Both ends of a pneumatic slide are closed by a plate that holds the cylinder, rods and shock absorber. Datum: cylinder axis; x across, z up.

- Cylinder nose 26 across, 20 long, with a nut 8 high at one end.
- Two 16 mm rods at x ±52, z 13, each drawn up by an M8 screw from outside.
- Shock absorber M12 x 1 at x 0, z 45; it takes 6 N m over 9 mm.
- The plate stands in a tray 160 wide inside, its floor at z -33.5, with M6 screws through the flanks at z -20 and 0.
- A hood rests on top at z 61, on M5 screws at x ±72.
- At one end of the stroke two 10 mm arms at x ±33 pass over the plate, from z 36 up. Leave 26 beside them for a finger.
- 400 a year, one kind for both ends.

The rods must end up parallel, so both seats are bored in one set-up. I mill the plate from 6061-T6 flat bar, 12 thick, and anodise it. That thickness leaves 3 of metal either side of the M6 threads in its edges, and 8 of the nose for the nut.

Each rod sits in a 16.03 seat, 4 deep, with a 9 hole behind for its screw. The nose hole is 26.5, so the cylinder finds its own place before the nut is tightened.

Two windows, from x 12 to 64 and open at the top, let the arms pass with 5 below and 26 outside them. Between them stands a lug 24 wide for the absorber. Its mean force is 6 N m / 9 mm = 670 N. At the lug's root, 14 lower, that is about 16 MPa. The outer horns carry the hood's screws.

On their inner side the arms pass the lug with only 16, which is 10 short of the 26, so a finger can be trapped there. The plate can't mend this: the arms stand 56 apart, and 26 on both sides would leave a lug of 4. The slide must therefore be fenced off, so that no hand reaches the windows, before it is given air. I ask this fence of the designer of the line that takes the machine: 2 m high, its mesh no wider than 40 x 40, at least 200 from the windows, and with tunnels where cartons pass, too long for an arm to reach the windows. The plate stays clear of it.

The part in OpenSCAD (millimetres):

```openscad
// Pusher end plate.

$fn = 96;

eps = 0.01;

FINGER_GAP = 26;  // what the pusher leaves open at the ends of its stroke, ISO 13854
PITCH = [[5, 0.8], [6, 1]];
CLEAR_8 = 9;
SEAT_8 = 1.5;
ROD_PLAY = 0.03;
NOSE_PLAY = 0.5;
LEAD = 0.5;  // lead-in chamfer of seats and shaft ends
TUBE = 40;
MID_RAIL_Z = 575;
MID_TOP = MID_RAIL_Z + TUBE / 2;
UPRIGHT_X = 33;
UPRIGHT_T = 10;
UPRIGHT_ROOM = 5;
UPRIGHT_WAY = 2 * (UPRIGHT_X + FINGER_GAP) + UPRIGHT_T;
CYLINDER_Z = 632;
NOSE_D = 26;
CARRIAGE_DECK = 36;
ROD_X = 52;
ROD_RISE = 13;
ROD_D = 16;
ROD_SEAT = 4;
ABSORBER_D = 12;
ABSORBER_Z = 45;
ABSORBER_LUG = 24;  // leaves only 16 inside the arms, so the line has to fence the slide
END_PLATE_W = 160;
END_PLATE_T = 12;
END_PLATE_TOP = 61;
END_PLATE_SCREW_ZS = [-20, 0];
TRAY_T = 2;
TRAY_Z = MID_TOP + SEAT_8;
HOOD_SCREW_X = 72;

END_PLATE_H = END_PLATE_TOP + CYLINDER_Z - TRAY_Z - TRAY_T;


// A hole that goes down from z = 0.
module drill(d, depth) {
    translate([0, 0, -depth])
        cylinder(d = d, h = depth + eps);
}

// Blind thread; the core hole goes three pitches further.
module tap(d, depth) {
    pitch = lookup(d, PITCH);
    drill(d, depth);
    drill(d - pitch, depth + 3 * pitch);
}

// Fitting bore with a lead-in.
module seat(d, depth) {
    drill(d, depth);
    translate([0, 0, -LEAD])
        cylinder(r1 = d / 2, r2 = d / 2 + LEAD + eps, h = LEAD + eps);
}

module chamfered_rectangle(w, h, c) {
    hull() {
        square([w - 2 * c, h], center = true);
        square([w, h - 2 * c], center = true);
    }
}

module rounded_rectangle(w, h, r) {
    offset(r = r)
        square([w - 2 * r, h - 2 * r], center = true);
}

module outline() {
    difference() {
        translate([0, END_PLATE_TOP - END_PLATE_H / 2])
            chamfered_rectangle(END_PLATE_W, END_PLATE_H, 3);
        // the uprights pass at the end of the stroke
        for (s = [-1, 1])
            translate([s * (UPRIGHT_WAY + ABSORBER_LUG) / 4, CARRIAGE_DECK - UPRIGHT_ROOM + END_PLATE_TOP / 2])
                rounded_rectangle((UPRIGHT_WAY - ABSORBER_LUG) / 2, END_PLATE_TOP, 7);
        translate([0, ABSORBER_Z])  // M12 x 1
            circle(d = ABSORBER_D);
        circle(d = NOSE_D + NOSE_PLAY);  // the cylinder finds its place before its nut is tightened
    }
}

// Inner face on y = 0, the cylinder's axis at the origin.
module pusher_end_plate() {
    difference() {
        rotate([90, 0, 0])
            linear_extrude(END_PLATE_T)
                outline();
        for (s = [-1, 1]) {
            translate([s * ROD_X, 0, ROD_RISE])
                rotate([-90, 0, 0]) {
                    seat(ROD_D + ROD_PLAY, ROD_SEAT);
                    drill(CLEAR_8, END_PLATE_T + eps);
                }
            for (z = END_PLATE_SCREW_ZS)
                translate([s * END_PLATE_W / 2, -END_PLATE_T / 2, z])
                    rotate([0, s * 90, 0])
                        tap(6, 12);
            translate([s * HOOD_SCREW_X, -END_PLATE_T / 2, END_PLATE_TOP])
                tap(5, 11);
        }
    }
}

pusher_end_plate();
```
